Rod of a double-acting air cylinder, out at both ends. Positions run from its front tip with the rod drawn in; it then moves 10 mm forward.

1. Fixed noses end at 27.5 and 126.5 mm, with lip seals just inside. Bushes, 8.02 mm bore, lie at 34.5 to 42.5 and 111.5 to 119.5. Seals and bushes go on over the ends.
2. A piston, 8 mm bore, covers 65.5 to 98.5. A 2.5 mm cross pin holds it at 84.4. A 1 mm O-ring must seal it ahead of the pin.
3. Front tools take 8 mm of M8x1.25 and a 6 mm nut. The rod must be held by a spanner.
4. At the rear, a stop collar with 12 mm of M8x1.25 thread adjusts 10 mm forward. A 5 mm lock nut behind it ends at 170.
5. Thrust is 264 N; the tip takes 15 N sideways.
6. Surroundings are damp, the air unoiled. 5,000 a year.

Everything slides on over the ends, so the thread crests are 7.96 mm, just under the 7.98 mm shank. The rod is one piece of cold-drawn stainless 304, turned, then ground and polished for the lip seals.

The front thread, with its relief, is 18.5 mm long. The crests run to 16.7 mm, enough for 8 + 6 mm. Flats 6 mm across end at 24 mm, clear of the nose. Behind the thread a short ramp, from 7.2 mm, leads the seals onto the shank.

The rear thread is 30.75 mm long: 5 for the nut, 12 for the collar, 10 for adjustment and three pitches spare. With the rod fully forward, its ramp still stops 1.95 mm outside the rear nose, so the thread never reaches the seal.

The O-ring groove has a 6.5 mm root, for 25% squeeze. The side load bends the rod most here: with the rod out, 15 N x 48.5 mm x (57 / 77) / 27 mm³ = 20 MPa.

CAD program (CadQuery, mm):

```python
"""Rod."""

import cadquery as cq

ROD = 8
STROKE = 10
ADJUST = 10  # what the collar can take off the stroke
BODY = 62 + STROKE  # shoulder to shoulder
PLAY = 0.04  # comes off each shaft that slides or slips in
ROD_D = ROD - 0.02  # ground to f7
ROD_CREST, ROD_PITCH = ROD - PLAY, 1.25  # ISO 965 M8-6g at both ends: under the shank, so it passes the bushes
GLAND_DEEP = 0.75
GLAND_W = 1.3
NOSE_L = 13.5
SPIGOT_END = 22.5
BUMPER_T = 2
PISTON_L = BODY - 2 * (SPIGOT_END + BUMPER_T) - STROKE
WEAR_W = 4.2
WEAR_Z = 6.8
PIN_D = 2.5
PIN_Z = WEAR_Z + WEAR_W / 2
ROD_GLAND = ROD - 2 * GLAND_DEEP
RING_Z = -7
REACH, THREAD_L = 41, 18.5  # to the cover, and to the end of the thread's relief
ROD_ROOT, ROD_RELIEF = 6.3, 1.8
RAMP_D, RAMP_L = 7.2, 0.8  # leads the seals onto the shank
FLATS_AF, FLATS_L, FLATS_R = 6, 5.5, 1
COLLAR_L = 23.5
BUFFER_T = 5
COLLAR_THREAD = 12
LOCK_NUT = (13, 5, ROD)
SHOULDER_X = BODY / 2
PISTON_X = SHOULDER_X - SPIGOT_END - BUMPER_T - PISTON_L
TIP_X = -SHOULDER_X - REACH
COLLAR_X = SHOULDER_X + NOSE_L + STROKE + BUFFER_T
TAIL_X = COLLAR_X + COLLAR_L + LOCK_NUT[1]
ROD_L, ROD_RING, ROD_PIN = TAIL_X - TIP_X, PISTON_X + RING_Z - TIP_X, PISTON_X + PIN_Z - TIP_X
TAIL_THREAD = LOCK_NUT[1] + COLLAR_THREAD + ADJUST + 3 * ROD_PITCH


def solid(outline):
    """Closes an outline on the axis."""
    return [(0, outline[0][1]), *outline, (0, outline[-1][1])]


def thread_end(d, root, start, relief, tip):
    """Outline of a male thread, from the relief at its shoulder to its chamfered tip."""
    flank = (d - root) / 2
    return [(root, start), (root, start + relief - flank), (d, start + relief), (d, tip - flank), (root, tip)]


def flipped(outline, z=0):
    """An outline that runs backward from z."""
    return [(d, z - along) for d, along in outline[::-1]]


ROD_END = [*flipped(thread_end(ROD_CREST, ROD_ROOT, 0, ROD_RELIEF, THREAD_L), THREAD_L),
           (RAMP_D, THREAD_L), (ROD_D, THREAD_L + RAMP_L)]
GLAND = [(ROD_D, ROD_RING), (ROD_GLAND, ROD_RING),
         (ROD_GLAND, ROD_RING + GLAND_W), (ROD_D, ROD_RING + GLAND_W)]
TAIL = flipped([(ROD_ROOT, 0), (ROD_CREST, (ROD_CREST - ROD_ROOT) / 2), (ROD_CREST, TAIL_THREAD),
                (ROD_D, TAIL_THREAD + RAMP_L)], ROD_L)

# A centre hole stays in each end and isn't drawn
rod = (
    cq.Workplane("XZ")
    .polyline([(d / 2, z) for d, z in solid(ROD_END + GLAND + TAIL)])
    .close()
    .revolve(360, (0, 0, 0), (0, 1, 0))
)

flat = (
    cq.Workplane("XY", origin=(0, (FLATS_AF + ROD) / 2, THREAD_L + (FLATS_L - FLATS_R) / 2))
    .box(2 * ROD, ROD, FLATS_L + FLATS_R)
    .edges("|X")
    .fillet(FLATS_R)
)
pin_hole = cq.Workplane("XZ", origin=(0, ROD / 2, ROD_PIN)).circle(PIN_D / 2).extrude(ROD)

result = rod.cut(flat).cut(flat.mirror("XZ")).cut(pin_hole)
```
